- Covers the spring in the left upright of an arm support, and carries the lever of the arm's lock.
- Datum: upright's lower pivot, middle plane; X forward, Y up, Z toward the wearer, in mm.
- Side plates: inner faces 34 apart, screw holes for M3 at (2.5, 40) and (4, 95).
- An 8 mm cross pin at (0, 120), with 27 mm flanges beside the spring's rings, is already in place; the cover goes on from the front.
- The spring, 22 wide, swings forward to X 24 at Y 78. Below Y 59 its anchor swings out in front. Its straps run on past the pin to Y 159, and swing forward to X 11 at the cover's top.
- Lever: 5 thick, inner face at Z 22.5, turning 42° on an M4 screw at (20.5, 90). It needs a 6 x 7 ball plunger 9 below the pivot and a 5 mm stop 16 below.
- Cable adjuster: M5, upright, at X 26.1, Z 25, seated at Y 120.
- The folding link lands on a 32 x 18 rubber pad at X 29, Y 98.
- 60 a year.

Sockets, stop and cable foot point in several directions, so the cover is sintered from PA12 in one piece.

It is a shell 33.6 mm wide that goes between the plates with 0.2 mm of play on each side. Sintered PA12 strays by about 0.3 mm, so a shell of the full 34 mm could come out at 34.3 mm and wouldn't slide in; this one comes out at 33.9 mm at most. Its side walls, 5.3 mm thick, are thick enough for M3 inserts 4 mm long, and leave 23 mm for the spring. Back, top and bottom are open, and so is the front below Y 59, where the anchor swings out. Slots 8.6 mm wide, open to the rear, let the cover slide over the cross pin.

The front wall is 3.5 mm thick beside the swinging spring, with its inside at X 25.5. At its lower edge, Y 59, it thins to 2 mm. That is why its outer face bends as low as Y 65: a bend at Y 68 would leave an edge of 0.6 mm, which is too weak and would chip. Behind most of the pad it grows to 7 mm, because the link lands there.

On the wearer's side a raised seat brings the lever to Z 22.5. It holds an M4 insert and the plunger, and the stop is printed on it. Beside the top, a foot 14 mm high takes the M5 insert for the cable adjuster, in line with the lever's wire.

The model, in FreeCAD:

```python
"""Spring cover left."""

import math
import FreeCAD as App
import Part
from FreeCAD import Vector

MIDDLE_Z = 11.5
OUTER_Z = 17
COVER_PLAY = 0.2  # on each side, between the plates
SPACER_D = 8
LEVER_SWING = 42
SPRING_PIN = {"lift": 140, "lean": 120}
COVER_EDGE = [(-7, 18, 3), (9, 18, 3), (12, 42, 20), (29, 65, 12), (29, 110, 20), (20, 136, 6), (-7, 136, 3)]
COVER_ROOM = [(-9, 10, 0), (32, 10, 0), (32, 59, 0), (22.5, 59, 0), (25.5, 70, 0), (25.5, 90, 0), (22, 94, 0), (22, 112, 10), (17.5, 133, 0),
              (13, 133, 0), (13, 140, 0), (-9, 140, 0)]
COVER_SCREWS = [(2.5, 40), (4, 95)]
LEVER_AT = (20.5, 90)
LEVER_Z = 22.5
LEVER_ARM = 6
LEVER_T = 5
LEVER_STOP = (16, 5)
DETENT_R = 9
PLUNGER = (6, 7)
BOND = 0.3


def polar(r, angle):
    return r * math.cos(math.radians(angle)), r * math.sin(math.radians(angle))


def outline(corners, z):
    """A face through corners (x, y, radius), at height z."""
    points = [Vector(c[0], c[1], z) for c in corners]
    ends, edges = [], []
    for k, p in enumerate(points):
        a, b = (points[k - 1] - p).normalize(), (points[(k + 1) % len(points)] - p).normalize()
        r, half = corners[k][2], a.getAngle(b) / 2
        ends.append((p + a * (r / math.tan(half)), p + (a + b).normalize() * (r / math.sin(half) - r), p + b * (r / math.tan(half)), r))
    for k, (start, middle, end, r) in enumerate(ends):
        edges.append(Part.LineSegment(ends[k - 1][2], start).toShape())
        if r:
            edges.append(Part.Arc(start, middle, end).toShape())
    return Part.Face(Part.Wire(edges))


def slot(start, end, width, depth):
    """A slot between two centres, extruded along the vector depth."""
    a, b = Vector(*start), Vector(*end)
    along = (b - a).normalize() * (width / 2)
    across = depth.cross(b - a).normalize() * (width / 2)
    edges = [
        Part.LineSegment(a + across, b + across).toShape(),
        Part.Arc(b + across, b + along, b - across).toShape(),
        Part.LineSegment(b - across, a - across).toShape(),
        Part.Arc(a - across, a - along, a + across).toShape(),
    ]
    return Part.Face(Part.Wire(edges)).extrude(depth)


def pocket(d, depth, mouth, inward=Vector(0, 0, -1)):
    return Part.makeCylinder(d / 2, depth, Vector(*mouth), inward)


CABLE_FOOT = (LEVER_AT[0] + polar(LEVER_ARM, LEVER_SWING / 2)[0], 106, 120)  # x; from, to. It stands beside the cover's top, in the lever's plane
CABLE_Z = LEVER_Z + LEVER_T / 2

x, low, high = CABLE_FOOT
lever_x, lever_y = LEVER_AT
half_width = OUTER_Z - COVER_PLAY

cover = outline(COVER_EDGE, -half_width).extrude(Vector(0, 0, 2 * half_width))
rims = [e for e in cover.Edges if abs(e.CenterOfMass.z) > half_width - 0.01]
cover = cover.makeFillet(2.5, rims)

# the lever's seat
seat = slot((lever_x, lever_y, MIDDLE_Z), (lever_x, lever_y - LEVER_STOP[0], MIDDLE_Z), 11.5, Vector(0, 0, LEVER_Z - MIDDLE_Z))
# the cable's foot
foot = slot((x, high, CABLE_Z), (x - 6.5, high, OUTER_Z), 10, Vector(0, low - high, 0))
cover = cover.fuse(seat).fuse(foot).removeSplitter()

room = outline(COVER_ROOM, -MIDDLE_Z).extrude(Vector(0, 0, 2 * MIDDLE_Z))
cover = cover.cut(room)
lean = SPRING_PIN["lean"]
cover = cover.cut(slot((-20, lean, -OUTER_Z), (0, lean, -OUTER_Z), SPACER_D + 0.6, Vector(0, 0, 2 * OUTER_Z)))

for px, py in COVER_SCREWS:
    cover = cover.cut(pocket(4, 6, (px, py, OUTER_Z)))
    cover = cover.cut(pocket(4, 6, (px, py, -OUTER_Z), Vector(0, 0, 1)))
cover = cover.cut(pocket(6, high - low, (x, high, CABLE_Z), Vector(0, -1, 0)))
cover = cover.cut(pocket(5, 8, (lever_x, lever_y, LEVER_Z)))
cover = cover.cut(pocket(PLUNGER[0] + BOND, PLUNGER[1], (lever_x, lever_y - DETENT_R, LEVER_Z)))

stop = Part.makeCylinder(LEVER_STOP[1] / 2, LEVER_T, Vector(lever_x, lever_y - LEVER_STOP[0], LEVER_Z))
cover = cover.fuse(stop).removeSplitter()

result = cover
Part.show(result)
```
